- Purpose: a stand-off on a bracket's cheek that carries one of the two holders of a hydraulic cylinder.
- Datum: the cheek's outer face, with heights from the middle of the holder's foot.
- The holder's foot is 25 mm wide and 60 mm high, and its face lies 32 mm out from the cheek.
- On the foot is a tongue 13.98 mm wide and 8 mm high, at mid-height across the full width, with 0.5 mm chamfers at its tip. It must sit without play worth feeling.
- Two M12 screws, class 12.9, come through the foot at ±18 mm and reach 17 mm past its face.
- The cylinder's pivot is 70 mm out from the cheek.
- Load: 34 kN up or down at the pivot, reversing.
- The two holders must end up in line with each other after the bracket has been welded.
- Needed: 500 a year.

A block of S355 flat bar, sawn to 60 × 25 × 35 mm, matches the foot and welds to the cheek all round. The spare 3 mm is for facing it down to 32 mm after welding. The slot takes the 34 kN. It is 14 mm wide, so the tongue has 0.02 mm of play, and 8.5 mm deep, so the foot seats on its face and the tongue never bottoms. Less the chamfers, 7 × 25 mm of flank bears about 195 MPa.

Face, slot and threads are machined on the welded bracket. Done earlier, welding would pull the two pads out of line.

The threads are 22 mm deep, for 17 mm of screw. Their drillings stop 6.5 mm short of the cheek. There the load bends the block with 34 kN × 63.5 mm = 2.2 kNm, about 165 MPa. A 0.5 mm chamfer at the slot's mouth leads the tongue in.

The part in build123d (millimetres):

```python
"""Holder pad, as machined. x runs up from its lower end, with the foot's middle at x = 30.

z points away from the cheek: the holder's face is at z = 0, the cheek's at z = -32.
"""

from build123d import *

LEAD_IN = 0.5
COARSE = {5: 0.8, 6: 1, 8: 1.25, 10: 1.5, 12: 1.75}
CHEEK_T, CHEEK_IN = 15, 85
CHEEK_OUT = CHEEK_IN + CHEEK_T
HOLDER_T = 25
PAD_OUT = 132
PAD_LOW = 86
PAD_HIGH = 146
HOLDER_SCREWS = (98, 134)
TONGUE_Z = sum(HOLDER_SCREWS) / 2
TONGUE_W = 14
TONGUE_H = 8


def turned(corners):
    """A solid about z through corners (diameter, z) or (diameter, z, chamfer)."""
    points, spots = [], [Vector(c[0] / 2, c[1]) for c in corners]
    for before, here, after, corner in zip(spots[-1:] + spots[:-1], spots, spots[1:] + spots[:1], corners):
        points += [here + (p - here).normalized() * corner[2] for p in (before, after)] if corner[2:] else [here]
    with BuildPart() as piece:
        with BuildSketch(Plane.XZ):
            Polygon(*[(p.X, p.Y) for p in points], align=None)
        revolve(axis=Axis.Z)
    return piece.part


def tap(d, depth, pitch=None):
    """Cuts a blind thread, drilled two pitches deeper, down from each current location."""
    pitch = pitch or COARSE[d]
    core, floor = tap_drill(d, pitch), depth + 2 * pitch
    add(turned([(0, -floor), (core, -floor), (core, -depth), (d, -depth), (d, 0), (0, 0)]), mode=Mode.SUBTRACT)


def tap_drill(d, pitch):
    return round(d - pitch + 0.01, 1)


with BuildPart() as pad:
    Box(PAD_HIGH - PAD_LOW, HOLDER_T, PAD_OUT - CHEEK_OUT, align=(Align.MIN, Align.CENTER, Align.MAX))
    with Locations(*[(z - PAD_LOW, 0, 0) for z in HOLDER_SCREWS]):
        tap(12, 22)
    with BuildSketch(Plane.XZ):  # the slot for the holder's tongue
        wall = [(TONGUE_W / 2, -TONGUE_H - LEAD_IN), (TONGUE_W / 2, -LEAD_IN), (TONGUE_W / 2 + LEAD_IN, 0)]
        with Locations((TONGUE_Z - PAD_LOW, 0)):
            Polygon(*wall, *[(-x, z) for x, z in wall[::-1]], align=None)
    extrude(amount=HOLDER_T, both=True, mode=Mode.SUBTRACT)

result = pad.part
```
